An electrical cabinet 550 mm wide, 138 mm deep and 600 mm high, of about 25 kg, stands on a steel shelf, and one of these parts at each end must hold it there through handling jolts of 2 g. From the shelf's top and a line 66 mm behind the cabinet's front, the 1.52 mm end wall has holes for M8 bolts 42 mm to either side at 22 mm up, and 35 mm to either side at 161 mm up; the shelf has M8 holes 36 mm to either side, 22 mm out from the wall. The shelf reaches only 37 mm past the cabinet at one end, its flat top stops 18 mm behind the cabinet's front, and 800 parts are needed a year.

A forward jolt is the worst case, because the cabinet is shallow and tips over the shelf's front edge. Each brace then takes half of 25 x 2 x 9.81 = 490 N, 300 mm up, or 74 N m.

- **Material and process:** 3.04 mm S235, laser-cut, folded once and powder coated.
- **Foot:** 112 mm long and 36 mm deep, so it stays on the 37 mm of shelf. The rear bolt is 102 - 18 = 84 mm from the tipping edge and pulls with 74 / 0.084 = 0.88 kN. It sits 15 mm from the bend; with half the foot's length working, that gives 880 x 15 / (56 x 3.04² / 6) = 153 MPa, below the 235 MPa at which the steel yields.
- **Upright:** 175 mm high, it holds the thin end wall at two levels, 139 mm apart. It narrows from 112 to 90 mm as the bolt rows do, and has two windows between them.
- **Both ends:** the brace is symmetrical, so one part serves left and right.

CAD program (FreeCAD, mm):

```python
"""Cabinet brace."""

from math import sin, tan

import FreeCAD as App
import Part
from FreeCAD import Vector

SIDES = (-1, 1)  # either side of the brace's middle
STAND_T = 3.04
BRACE_H = 175
BRACE_BOLTS = [(s * x, z) for s in SIDES for x, z in ((42, 22), (35, 161))]
BRACE_FOOT = (36, 22)


def blended(points, radii):
    """A closed line through points, with a tangent arc at each corner that has a radius."""
    spans = []
    for k, (p, r) in enumerate(zip(points, radii)):
        if r:
            a = (points[k - 1] - p).normalize()
            b = (points[(k + 1) % len(points)] - p).normalize()
            half = a.getAngle(b) / 2
            middle = (a + b).normalize()
            spans.append((p + a * (r / tan(half)), p + middle * (r / sin(half) - r), p + b * (r / tan(half))))
        else:
            spans.append((p,))
    edges = []
    for k, span in enumerate(spans):
        if len(span) == 3:
            edges.append(Part.Arc(*span).toShape())
        onward = spans[(k + 1) % len(spans)][0]
        if (onward - span[-1]).Length > 1e-6:
            edges.append(Part.makeLine(span[-1], onward))
    return Part.Wire(edges)


def symmetric(*points):
    """An upright face at y = 0 from its half at positive x, with corners (x, z) or (x, z, radius)."""
    corners = [*points, *[(-p[0], *p[1:]) for p in reversed(points)]]
    radii = [p[2] if len(p) > 2 else 0 for p in corners]
    return Part.Face(blended([Vector(p[0], 0, p[1]) for p in corners], radii))


def bend_radius(t):
    return 2 if t < 2 else 4 if t < 4 else 6 if t < 6 else 10


CLEARANCE = {2.9: 3.4, 4: 4.5, 4.2: 5, 5: 5.5, 6: 6.6, 8: 9, 10: 11, 12: 13.5}

foot, half, top_half = 36, 56, 45
windows = [((35, 39), (30, 83)), ((27, 106), (23, 150))]  # half width and height, below and above

# Folded sheet
r = bend_radius(STAND_T)
section = [
    (-foot, 0, 0),
    (0, 0, r + STAND_T),
    (0, BRACE_H, 0),
    (-STAND_T, BRACE_H, 0),
    (-STAND_T, STAND_T, r),
    (-foot, STAND_T, 0),
]
profile = blended([Vector(-half, y, z) for y, z, _ in section], [c[2] for c in section])
brace = Part.Face(profile).extrude(Vector(2 * half, 0, 0))

# Tapered sides and rounded top corners
sides = symmetric((half, 0), (half, 24), (top_half, BRACE_H, 6))
brace = brace.common(sides.extrude(Vector(0, -foot, 0)))

# Windows and bolt holes
cutters = [symmetric((*low, 4), (*high, 4)).extrude(Vector(0, -STAND_T, 0)) for low, high in windows]
for x, z in BRACE_BOLTS:
    cutters.append(Part.makeCylinder(CLEARANCE[8] / 2, STAND_T, Vector(x, 0, z), Vector(0, -1, 0)))
for s in SIDES:
    cutters.append(Part.makeCylinder(CLEARANCE[8] / 2, STAND_T, Vector(s * BRACE_FOOT[0], -BRACE_FOOT[1], 0)))

result = brace.cut(cutters).removeSplitter()
Part.show(result)
```
